Two bearings sit inside a heavy roller on a standing pin. This spacer keeps their inner rings apart and passes grease to them. Distances count from the roller's middle plane.
- The bearings' inner faces lie 16 mm to either side. Their inner rings are 60 mm in the bore and 76 mm outside; the spacer may not touch the outer rings, which turn.
- The inner rings and the spacer are clamped together endwise.
- The pin is 59.98 mm across, with ends tapered by 1 mm in radius. Its single 5 mm grease hole opens 8 mm from the middle plane, and the spacer may stand at any angle to it.
- The roller's bore around the spacer is 100 mm and turns.
- The pin is drawn for service. It must go back in without anyone reaching the spacer, which is shut in between the bearings.
- Quantity: 240 a year.

A plain sleeve would set the distance, but would drop as soon as the pin was drawn and then block its way back. With an outside diameter of 74 mm it could fall 13 mm in the roller's bore. A rib 98.5 mm across and 6 mm wide limits that to 0.75 mm, which the pin's tapered end can lift.

The spacer is 32 mm long. Its 74 mm ends stay on the inner rings, and its 60.2 mm bore slides over the pin, with 1 mm chamfers at the mouths.

Inside, a groove 64 mm across and 22 mm wide runs all the way round. It catches the grease from the pin's hole at any angle. Two 5 mm holes lead out of it, one on each side of the rib, so each bearing is fed directly.

It is turned from thick-walled S355 tube, which saves boring out a solid bar. The wall at the groove is still 5 mm.

CAD program (OpenSCAD, mm):

```openscad
// Bearing spacer. Between the inner rings of a lower roller. Grease runs along its groove, and through a hole to each bearing

$fn = 192;

LEAD_IN = 1;
COLLAR_Y = 16;
GREASE_PORT = 5;
GREASE_PORT_Y = 8;
SLEEVE_BORE = 60.2;
SPACER_D = 74;
SPACER_RIB_D = 98.5;  // the rib keeps it in line while the pin is out
SPACER_RIB_W = 6;
SPACER_GROOVE_D = 64;
SPACER_GROOVE_W = 22;

// The corners of an outline that is symmetric about X.
function mirrored(half) = concat(
    [for (p = half) [p.x, -p.y]],
    [for (i = [len(half) - 1 : -1 : 0]) half[i]]
);

// A round body from its (radius, height) outline.
module turned(outline) {
    rotate_extrude() polygon(outline);
}

bore = SLEEVE_BORE / 2;
groove = SPACER_GROOVE_W / 2;
mouth = COLLAR_Y - LEAD_IN;

module spacer() {
    difference() {
        turned(mirrored([
            [SPACER_GROOVE_D / 2, groove],
            [bore, groove],
            [bore, mouth],
            [bore + LEAD_IN, COLLAR_Y],
            [SPACER_D / 2, COLLAR_Y],
            [SPACER_D / 2, SPACER_RIB_W / 2],
            [SPACER_RIB_D / 2, SPACER_RIB_W / 2]
        ]));
        for (z = [-GREASE_PORT_Y, GREASE_PORT_Y])
            translate([0, 0, z])
                rotate([0, 90, 0])
                    cylinder(d = GREASE_PORT, h = SPACER_D);
    }
}

spacer();
```
